We need the arm that holds the tow ball behind an amphibious carrier. 100 a year.

Datum: the centre of the hitch plate's outer face, 327 mm above ground.
- The plate is steel, 140 mm wide and 44 mm high, and leans 3 degrees from upright. Its two M12 bolts stand 96 mm apart on either side of the datum, and their heads need a spanner.
- The ball's axis is vertical, 172 mm aft of the datum. Its centre must be between 350 and 420 mm above ground.
- The ball's centre lies 45 mm above the face on which it sits. Its M16 shank screws into a weld nut, 24 mm across flats and 13 mm high, whose pilot needs a 19 mm hole.
- The pull is 5.6 kN, straight aft at the ball's centre.
- It is dipped in water and mud.

A 40 x 40 x 5 mm square tube in S355 fits the 44 mm plate with 2 mm above and below for the weld, and leaves the bolt heads free. It puts the ball's centre 65 mm above its axis, 392 mm above ground.

The pull of 5.6 kN at 65 mm bends the tube with 364 Nm. With the tension, that makes about 64 MPa in the full section, against 355. Round the ball's hole and the open end it is higher, so a pull test has to confirm them.

The front end is sawn at 3 degrees, to sit flat on the leaning plate. The rear end is sawn at 40 degrees, so that the lower wall ends 34 mm short of the upper one. The weld nut goes in through this mouth, and stays in reach from below for welding. The mouth also lets water and mud out.

Two saw cuts and one drilled hole need no tooling. The edges are tumbled before the tube is welded and coated.

The model, in FreeCAD:

```python
"""Hitch tube. Origin on the hitch plate; the open end is cut back underneath."""

import math
import FreeCAD as App
import Part
from FreeCAD import Vector


def tan(a):
    return math.tan(math.radians(a))


WALL = 6
HULL_DRAFT = 3
TUNNEL_Z = 278
RECESS_Y = -1124
WELD_NUT_HOLE = {6: 8, 12: 14.8, 16: 19}  # for the collars of DIN 929
HITCH_Z = 328
HITCH_T = 10
HITCH_TUBE = 40
HITCH_WALL = 5
HITCH_END = -1324
HITCH_MITRE = 40
BALL_Y = -1315
RING_L = 12
HITCH_GAP = RING_L - WALL


def rounded_bar(width, height, radius, length):
    """Bar along y, centred on the origin, with its long edges rounded."""
    bar = Part.makeBox(width, length, height, Vector(-width / 2, -length / 2, -height / 2))
    return bar.makeFillet(radius, [e for e in bar.Edges if e.BoundBox.YLength > length / 2])


def box_section(width, height, wall, length):
    outer = rounded_bar(width, height, 1.5 * wall, length)
    inner = rounded_bar(width - 2 * wall, height - 2 * wall, wall / 2, length)
    return outer.cut(inner)


def bore(shape, d, depth, *places):
    """Holes from each place along its -z."""
    for place in places:
        shape = shape.cut(Part.makeCylinder(d / 2, depth, place, Vector(0, 0, -1)))
    return shape


def on_recess(x=0, out=0):
    place = App.Placement(
        Vector(x, RECESS_Y - (HITCH_Z - TUNNEL_Z) * tan(HULL_DRAFT), HITCH_Z),
        App.Rotation(Vector(1, 0, 0), 90 + HULL_DRAFT),
    )
    return place * App.Placement(Vector(0, 0, out), App.Rotation())


HITCH_ROOT = on_recess(out=HITCH_GAP + HITCH_T).Base
BALL_HOLE = WELD_NUT_HOLE[16]

tube = box_section(HITCH_TUBE, HITCH_TUBE, HITCH_WALL, 600)

# side view between the hitch plate and the mitred end, larger than the tube all round
end_y = HITCH_END - HITCH_ROOT.y
x, z = HITCH_TUBE, HITCH_TUBE
side = Part.makePolygon([
    Vector(-x, z * tan(HULL_DRAFT), -z),
    Vector(-x, -z * tan(HULL_DRAFT), z),
    Vector(-x, end_y - z * tan(HITCH_MITRE), z),
    Vector(-x, end_y + z * tan(HITCH_MITRE), -z),
    Vector(-x, z * tan(HULL_DRAFT), -z),
])
tube = tube.common(Part.Face(side).extrude(Vector(2 * x, 0, 0)))

tube = bore(tube, BALL_HOLE, HITCH_WALL, Vector(0, BALL_Y - HITCH_ROOT.y, HITCH_TUBE / 2))

result = tube.removeSplitter()
Part.show(result)
```
